Two folding arms of a quadcopter turn on vertical pins 62 mm apart. Design the one piece that holds the tops of both. Origin: midway between the pins, level with the undersides of the arms' knuckles; y aft; mm.

The knuckles are 10 high. Each 3 mm pin ends at z 17.2 and turns in your part. Round it slides a cam, 8.6 across, with two lugs 2 wide that reach 5.9 from the axis and rise to z 14.2. The lugs must not turn; their line is 20° off fore-and-aft, rear end inboard. Between the lugs the cam's top rises to z 13. On it sits a spring of 0.9 wire, 7.6 across, whose upper end is at z 18; it pushes up with 36 N at most.

Four hull bosses, cored for 2.2 screws, end at z 10.2, at (±19, −12) and (±18.3, 11.5).

Each pin pushes sideways with about 110 N in a hard landing. The canopy is at z 22.5 over the pins and falls 0.69 per mm outboard. 50,000 a year.

The springs push up 12 mm outboard of the nearest screws, all the time, so stiffness and creep decide the material: PA6 with 30% glass.

A 1.8 mm plate sits on the four bosses. Two ribs, 1.8 mm thick, run from hinge to hinge and rise to z 19, so the bridge is about 9 mm deep where the springs bend it. The plate is cut away at the front and rear between the screws.

Over each pin stands a cup. From below, one core forms the cam's bore, the two lug slots, the spring's room and the guide for the pin from z 14 up. The slots have flared mouths, so the cam's lugs find them as the bridge comes down. The cups' upper edges are rounded by 1.2 mm to stay under the sloping canopy.

The part in FreeCAD (millimetres):

```python
"""Hinge bridge. Holds the top of both front hinges.

Drawn in the aircraft's frame: the brief's origin lies at (0, -48.5, 56), and the axes point the same way.
"""

import math
import FreeCAD as App
import Part
from FreeCAD import Vector

DRAFT = 1
GAP = 0.3  # between mouldings that move past each other
LARGE_CLEAR = 2.5  # thread-forming screw
BRIDGE_SCREWS = [(19, -60.5), (18.3, -37)]
KNUCKLE_R = 8.5
KNUCKLE_H = 10
FRONT_HINGE = (31, -48.5)
FRONT_HEADING = -43.5
FRONT_FOLD = 127
FRONT_TURN = 1
FRONT_Z0 = 56
PIN_D, PIN_L, PIN_DEPTH = 3, 22, 4.8  # ISO 2338 dowel
PIN_PLAY = 0.1
CAP_GAP = 0.2
CAM_D = 8.6
CAM_PLAY = 0.2
CAM_LUG_REACH, CAM_LUG_WIDTH = 5.9, 2  # two radial lugs key each cam, which is right either way round
FOLLOWER_H = 2
LOBE_ANGLE = 40
LOBE_R = 4.2
CAM_BIAS = 7  # each notch lies past its stop by more than the play of both keys, so the cams pull the arm on to it
NOTCH_SPAN = FRONT_FOLD + 2 * CAM_BIAS
CAM_LIFT = round(LOBE_R * math.sin(math.radians(CAM_BIAS)) * math.tan(math.radians(LOBE_ANGLE)), 2)
HINGE_SPRING_OUTER, HINGE_SPRING_FITTED = 7.6, 5.6  # 30 to 36 N: 0.2 N m to leave a notch
SPRING_SEAT = KNUCKLE_H + CAM_LIFT + FOLLOWER_H + HINGE_SPRING_FITTED  # above the knuckle's underside
CUP_D, GUIDE_D, GUIDE_Z = 12.6, 5.2, 14


def both(half):
    """A whole outline, or a pattern, from its +x half."""
    return half + [(-x, y) for x, y in reversed(half)]


def oblong(width, height, z, at=(0, 0)):
    """A rectangular wire centred on a point, at height z."""
    corners = [Vector(at[0] + i * width / 2, at[1] + j * height / 2, z) for i, j in ((1, -1), (1, 1), (-1, 1), (-1, -1))]
    return Part.makePolygon(corners + corners[:1])


def prism(width, height, start, end, draft=DRAFT, at=(0, 0)):
    """A rectangular block from start up to end. It has its size at start and narrows by the draft."""
    loss = (end - start) * math.tan(math.radians(draft))
    return Part.makeLoft([oblong(width, height, start, at), oblong(width - 2 * loss, height - 2 * loss, end, at)], True, True)


def post(d, start, end, draft=DRAFT):
    """A round boss or core pin from start up to end. It is d across at start and narrows by the draft."""
    length, base = end - start, Vector(0, 0, start)
    if draft:
        return Part.makeCone(d / 2, d / 2 - length * math.tan(math.radians(draft)), length, base)
    return Part.makeCylinder(d / 2, length, base)


def upright(shape):
    """The vertical edges of a plate or box."""
    return [e for e in shape.Edges if e.BoundBox.ZLength > 1]


BRIDGE_Z = FRONT_Z0 + KNUCKLE_H + CAP_GAP


def pin_seat(mouth, floor):
    return post(PIN_D + PIN_PLAY, mouth, floor, draft=0).fuse(post(PIN_D + 0.7, mouth, mouth + 0.4, draft=40))


# How far the left cam's lugs are turned from fore-and-aft, anticlockwise from above
CAM_ANGLE = FRONT_HEADING + FRONT_TURN * (NOTCH_SPAN / 2 - CAM_BIAS)


def lug_plan(grow=0):
    """Width and length of both lugs of a cam, along y."""
    return CAM_LUG_WIDTH + 2 * grow, 2 * (CAM_LUG_REACH + grow)


def cam_turned(shape, side):
    """A shape turned about z into line with a cam's lugs; side is 1 for the left hinge and -1 for the right."""
    return shape.rotated(Vector(0, 0, 0), Vector(0, 0, 1), side * CAM_ANGLE)


LUG_SLOT_H = 4.5


def cartridge_room(top, slot_top, side):
    """A hinge's pocket for the cam (the follower), spring and pin; the spring's room is cored up to top."""
    mouth = FRONT_Z0 + KNUCKLE_H
    room = post(CAM_D + CAM_PLAY + 0.1, mouth, mouth + 3.6, draft=0.5).multiFuse([
        post(CAM_D + 1.3, mouth, mouth + 0.6, draft=40),
        # the slots' mouths take the lugs' points, and turn the follower into line
        cam_turned(prism(*lug_plan(CAM_PLAY / 2 + 0.03), mouth, slot_top, draft=0.5), side),
        cam_turned(prism(*lug_plan(0.6), mouth, mouth + 0.6, draft=40), side),
        post(HINGE_SPRING_OUTER + 0.8, mouth + 3, top),
    ])
    # the room ends at the spring, and its flat roof is the seat
    room = room.cut(post(GUIDE_D, FRONT_Z0 + GUIDE_Z, top + 1, draft=-DRAFT))
    room = room.fuse(pin_seat(FRONT_Z0 + GUIDE_Z, FRONT_Z0 - PIN_DEPTH + PIN_L + GAP))
    return room.removeSplitter()


BRIDGE_T = 1.8

(x, y), roof = FRONT_HINGE, FRONT_Z0 + SPRING_SEAT
(x0, y0), (x1, y1) = BRIDGE_SCREWS

# Plate
corners = both([(x0 + 2.8, y0 - 3.2), (x0 + 2.8, y - 5.5), (x, y - 6.5), (x, y + 6.5), (x1 + 2.8, y + 4.4), (x1 + 2.8, y1 + 3.2)])
points = [Vector(u, v, BRIDGE_Z) for u, v in corners]
bridge = Part.Face(Part.makePolygon(points + points[:1])).extrude(Vector(0, 0, BRIDGE_T))
bridge = bridge.makeFillet(2.5, [e for e in upright(bridge) if abs(e.CenterOfMass.y - y) > 10])
bridge = bridge.makeFillet(1, [e for e in upright(bridge) if abs(e.CenterOfMass.y - y) < 7 and abs(e.CenterOfMass.x) < x - 5])
for edge in (y0 - 4, y1 + 4):
    notch = Part.makeBox(28, 18, 4, Vector(-14, edge - 9, BRIDGE_Z - 1))
    bridge = bridge.cut(notch.makeFillet(4, upright(notch)))

# Beams, hinge cups and the walls round the lugs' slots
added = [prism(2 * x - 5, 1.8, BRIDGE_Z + 1, roof + 1, at=(0, y + side * 3.2)) for side in (1, -1)]
boss = post(2 * KNUCKLE_R - 1.6, BRIDGE_Z, BRIDGE_Z + BRIDGE_T + 0.2, draft=0)
crown = Part.makeCone(5.3, 5.2, roof + 1.2 - (BRIDGE_Z + 5.6), Vector(0, 0, BRIDGE_Z + 5.6))
crown = crown.makeFillet(1.2, [e for e in crown.Edges if e.BoundBox.ZLength < 0.1 and e.CenterOfMass.z > roof])
cup = Part.makeCone(CUP_D / 2, CUP_D / 2 - 0.1, 3.8, Vector(0, 0, BRIDGE_Z + 1)).multiFuse([
    Part.makeCone(CUP_D / 2 - 0.1, 5.3, 0.8, Vector(0, 0, BRIDGE_Z + 4.8)),
    crown,
]).removeSplitter()
slot_top = FRONT_Z0 + KNUCKLE_H + LUG_SLOT_H
lug_wall = prism(*lug_plan(1.3), BRIDGE_Z + 1, slot_top + 1.1)
for side in (1, -1):
    hinge = Vector(side * x, y, 0)
    added += [shape.translated(hinge) for shape in (boss, cup, cam_turned(lug_wall, side))]
for part in added:
    bridge = bridge.fuse(part).removeSplitter()

# Pockets and screw holes
for side in (1, -1):
    bridge = bridge.cut(cartridge_room(roof, slot_top, side).translated(Vector(side * x, y, 0)))
for u, v in both(BRIDGE_SCREWS):
    bridge = bridge.cut(post(LARGE_CLEAR, BRIDGE_Z - 1, BRIDGE_Z + 3, draft=0).translated(Vector(u, v, 0)))

result = bridge.removeSplitter()
Part.show(result)
```
